A pump's pressure setting depends on how far a spring is compressed. This part stands between the spring and the M12 screw that adjusts it, and keeps oil from getting out past the screw.

- It slides in a cast-iron bore of 30 mm, 19.5 mm deep from a flat cap to a step down to 28 mm. Cap and step are its end stops.
- Travel between them: at least 5.5 mm.
- Spring: 22 mm outside, 14 mm inside, to be kept central; up to 770 N.
- The screw comes through the cap's centre and pushes with its flat end. It may turn against the part.
- Warm mineral oil at about 0.5 bar on the spring side, air on the other.
- Moved by hand a few times in its life.
- 400 a year.

The stops set the length: 13 mm in a 19.5 mm space leaves 6.5 mm of travel. It is also long enough for an O-ring groove with nearly 5 mm of metal on each side.

The body is 29.94 mm across, a sliding fit. A groove 3.3 mm wide with a 26 mm floor leaves 2 mm for the 2.5 mm cord of a 25 × 2.5 O-ring. That is a fifth of squeeze, plenty for half a bar.

A 13 mm pilot, 5 mm long, centres the spring with 1 mm of play and has a chamfered tip to find its way in. The back is plain and flat for the screw.

Stresses are low and movement is rare, so free-cutting steel needs no hardening. Everything is round about one axis: it is turned from bar and faced behind.

The part in build123d (millimetres):

```python
"""Spring seat."""

from build123d import *

PILOT_D = 13
PILOT_L = 5
SEAT_BORE, SEAT_L, SEAT_GROOVE = 30, 13, (26, 3.3)


def turned(*profile):
    """A round body about z, from its corners as (diameter, z)."""
    with BuildPart() as body:
        with BuildSketch(Plane.XZ):
            Polygon(*[(d / 2, z) for d, z in profile], align=None)
        revolve(axis=Axis.Z)
    return body.part


def sleeve(bore, d, z0, z1):
    return turned((bore, z0), (d, z0), (d, z1), (bore, z1))


SEAT_SLIDE = SEAT_BORE - 0.06
SEAT = [(PILOT_D - 2, PILOT_L), (PILOT_D, PILOT_L - 1), (PILOT_D, 0), (SEAT_SLIDE, 0), (SEAT_SLIDE, 0.5 - SEAT_L), (SEAT_SLIDE - 1, -SEAT_L)]

with BuildPart() as spring_seat:
    add(turned((0, PILOT_L), *SEAT, (0, -SEAT_L)))
    d, width = SEAT_GROOVE
    add(sleeve(d, SEAT_BORE, -(SEAT_L + width) / 2, -(SEAT_L - width) / 2), mode=Mode.SUBTRACT)

result = spring_seat.part
```
